Design the panel that closes the left-hand end of a tool box tray. The box has an upper and a lower tier of trays, all 98 mm wide and 49 mm high. The body it joins is a 0.6 mm steel channel, 96.4 mm wide outside, from 0.8 to 48.2 mm up, stopping 1.8 mm inside the panel's outer face.

Positions are from the bottom centre, seen from outside. A lower tray carries two links and a handle at -25, 0 and 25 mm, all 10 mm up. An upper tray carries its lid at 25 mm, 10 mm up, and a link and the handle at -33.8 and -8.8 mm, 36.8 mm up. All are held by 4 mm rivets in holes of about 4.16 mm when finished. Allow 175 N at a pivot. The tray above, or the lid, rests on the top edge. 200,000 a year over both tiers.

The two tiers need different pivots, but none of the positions clash, and one is shared. So a single pressing carries all five holes and each tray leaves two empty. One progressive die then makes all 200,000, and nobody can fit the wrong tier's panel.

It is 0.8 mm DC01. A 175 N pivot load bears on the hole with 175 / (4 × 0.8) = 55 MPa. Every hole stands on a boss 1.2 mm high and 10 mm across, which stiffens the thin sheet and keeps the moving pieces off it. The low bosses' feet end 2 mm from the bottom bend, so the bend doesn't distort them. Holes are pierced 4.3 mm to allow for the powder coat.

An 11 mm rim on top gives the next tray or the lid something to land on. Flanges of 24 mm below and 16 mm at the sides lap the channel for spot welds.

CAD program (CadQuery, mm):

```python
"""Tray end left."""

from math import cos, radians, sin
import cadquery as cq

TRAY_W, TRAY_H = 98, 49
END_T = 0.8
BEND_R = 1
END_RIM = 11
FOOT_LAP, SIDE_LAP, LAP_TAPER = 24, 16, 3
NOTCH = 1  # relief at each end of a flange
END_FOLD = BEND_R + END_T
PITCH, SPACING = 83, 25
SWING = 24  # lean of the links either side of upright
SHIFT, RISE = PITCH * sin(radians(SWING)), PITCH * cos(radians(SWING))
LOW_Z = 10
HIGH_Z = LOW_Z + RISE - TRAY_H
LOW_HOLES = [(x, LOW_Z) for x in (-SPACING, 0, SPACING)]
HIGH_HOLES = [(x - SHIFT, HIGH_Z) for x in (0, SPACING)]
LEFT_HOLES = LOW_HOLES + HIGH_HOLES  # one end panel serves both tiers; the high pair is on the left, seen from outside
BOSS_D, BOSS_H = 10, 1.2  # across the flat top, and height; the foot is wider by the height all round
HOLE_D = 4.3  # about 4.16 mm once powder coated, for the 4 mm rivets


def end_outline(width, height):
    """The flat face of an end panel, anticlockwise, up to where its bends begin."""
    half, top = width / 2 - END_FOLD, height - END_FOLD
    return [(-half, END_FOLD), (half, END_FOLD), (half, top), (-half, top)]


def end_flanges(width, height):
    """From, to, reach and taper of an end panel's rim, its foot, and last its two sides."""
    floor_left, floor_right, right, left = [cq.Vector(x, y, 0) for x, y in end_outline(width, height)]

    def lap(a, b, reach):
        notch = (b - a).normalized() * NOTCH
        return a + notch, b - notch, reach, LAP_TAPER

    return [
        (right, left, END_RIM, 0),
        lap(floor_left, floor_right, FOOT_LAP),
        lap(floor_right, right, SIDE_LAP),
        lap(left, floor_left, SIDE_LAP),
    ]


def make_end(width, height, holes):
    """An end panel, outer face on z = 0: its flanges fold inward round the channel, the pivot bosses stand outward."""
    end = cq.Workplane("XY").polyline(end_outline(width, height)).close().extrude(-END_T)

    mid = cos(radians(45))
    for a, b, reach, taper in end_flanges(width, height):
        along, length = (b - a).normalized(), (b - a).Length
        out = along.cross(cq.Vector(0, 0, 1))
        bend = (
            cq.Workplane(cq.Plane(a - cq.Vector(0, 0, END_FOLD), out * -1, along))
            .moveTo(0, BEND_R)
            .lineTo(0, END_FOLD)
            .threePointArc((-END_FOLD * mid, END_FOLD * mid), (-END_FOLD, 0))
            .lineTo(-BEND_R, 0)
            .threePointArc((-BEND_R * mid, BEND_R * mid), (0, BEND_R))
            .close()
            .extrude(length)
        )
        flange = (
            cq.Workplane(cq.Plane(a + out * BEND_R, along, out))
            .polyline([(0, -END_FOLD), (taper, -reach), (length - taper, -reach), (length, -END_FOLD)])
            .close()
            .extrude(END_T)
        )
        end = end.union(bend).union(flange)

    boss = cq.Solid.makeCone(BOSS_D / 2 + BOSS_H, BOSS_D / 2, BOSS_H)
    bosses = cq.Workplane("XY").pushPoints(holes).eachpoint(lambda loc: boss.moved(loc), True)
    pivots = cq.Workplane("XY").pushPoints(holes).circle(HOLE_D / 2).extrude(2 * BOSS_H, both=True)
    return end.union(bosses).cut(bosses.translate((0, 0, -END_T))).cut(pivots)


result = make_end(TRAY_W, TRAY_H, LEFT_HOLES)
```
